On each of the robot's two lifts, a tool's trigger is pulled because a small slider is halted near the bottom of the stroke. I need the piece that halts it, 120 a year.

Measure from the face of the fixed lift plate, which is 4 mm thick. The slider carries a 4 mm cross pin that points at the plate and ends 7 mm short of it. The pin comes down on your piece with up to 45 N. The plate has an upright slot below the pin, 5.5 wide and 10 between end centres, and its rear side is accessible. The height is set once on a test mat and must then hold.

Other moving parts pass 16 mm in front of the plate, and 9 mm to either side of the pin's axis. It is damp and dusty there.

A plain round post does it, since a cylinder offers the pin the same top line however it is turned. Setting the height then means sliding it in the slot and tightening one screw from behind, while pliers hold the post: being round, it would otherwise turn with the screw. They grip it within 7 mm of the plate, where the pin never lies.

It is 14 long, so the pin, which ends 7 from the plate, lies on it over 6.5 mm, up to the broken edge, and 2 mm remain to the parts that pass at 16. The diameter of 10 leaves 4 mm at each side. With its edges broken by 0.5, the foot still bears on 1.75 mm of plate on each side of the slot.

The bore is threaded M5 right through, which is simpler than a blind thread in so short a piece. The load is small: even at the outer end, 13.5 mm from the plate, 45 N makes only about 0.6 N m. Stainless 303 turns well and stands the damp and the repeated knocks of the pin.

CAD program (CadQuery, mm):

```python
"""Trigger stop. Set in its slot to the firing height."""

import cadquery as cq

BREAK = 0.5
TRIP_D = 10
TRIP_L = 14

outside = TRIP_D
bore = 5
length = TRIP_L

result = (
    cq.Workplane("XY")
    .circle(outside / 2)
    .extrude(length)
    .edges("%CIRCLE")
    .chamfer(BREAK)
    .faces(">Z")
    .workplane(centerOption="CenterOfBoundBox")
    .hole(bore)
)
```
